Four posts carry the deck of a small linear axis above a machine's base plate.

- The deck's underside stands 42.5 mm above the base, and must be parallel to it.
- Posts stand at the corners of a rectangle, 120 mm across by 82 mm deep.
- An M5 screw enters 9.5 mm from below and another 11.5 mm from above, both on the post's axis.
- The deck is solid for only 10 mm around each screw.
- Worst load: 60 N down, 120 mm in front of the front pair and 104 mm to one side of the middle. Separate dowels take the sideways location.
- Dry, indoors; 120 a year.

The load is small: 60 × 120 / 82 = 88 N of lift on the two rear posts. The farther one takes half of it and 60 × 104 / 240 = 26 N more, so 70 N. What matters is equal length and square ends, so the post is turned from 6061-T6 and both ends are faced.

A diameter of 16 mm stays inside the 20 mm of solid deck and leaves a broad ring round each M5 hole to seat on. Each end is threaded 13 mm deep, which takes the longer screw with 1.5 mm to spare. The drilled holes run 15.4 mm deep, so 11.7 mm of solid metal remains between them. Chamfers of 0.5 mm keep burrs off the seats. Both ends are alike, so the fitter can't put a post in upside down.

CAD program (CadQuery, mm):

```python
"""Deck post."""

import cadquery as cq

PITCH = {2: 0.4, 2.5: 0.45, 3: 0.5, 4: 0.7, 5: 0.8, 6: 1, 8: 1.25, 9.73: 0.907}
LEAD_IN = 0.5
FOOT_H = 3
BASE_T = 12
BEAM_T = 10
BASE_TOP = FOOT_H + BASE_T
BOLT_THREAD = 13
STAGE_H = 113.5
LID_T = 4
LID_SPIGOT = 2
LID_Z = STAGE_H - LID_T - LID_SPIGOT
PILLAR_L = 40
DECK_Z = LID_Z - PILLAR_L - BEAM_T
POST_D = 16


def tapped(body, face, size, depth):
    """Blind tapped hole, drilled three pitches deeper than the thread."""
    body = body.faces(face).workplane().hole(size, depth)
    return body.faces(face).workplane().hole(round(size - PITCH[size], 2), depth + 3 * PITCH[size])


length, r = DECK_Z - BASE_TOP, POST_D / 2
post = cq.Workplane("XY").circle(r).extrude(length).faces("<Z or >Z").edges().chamfer(LEAD_IN)
post = tapped(post, "<Z", 5, BOLT_THREAD)
post = tapped(post, ">Z", 5, BOLT_THREAD)

result = post
```
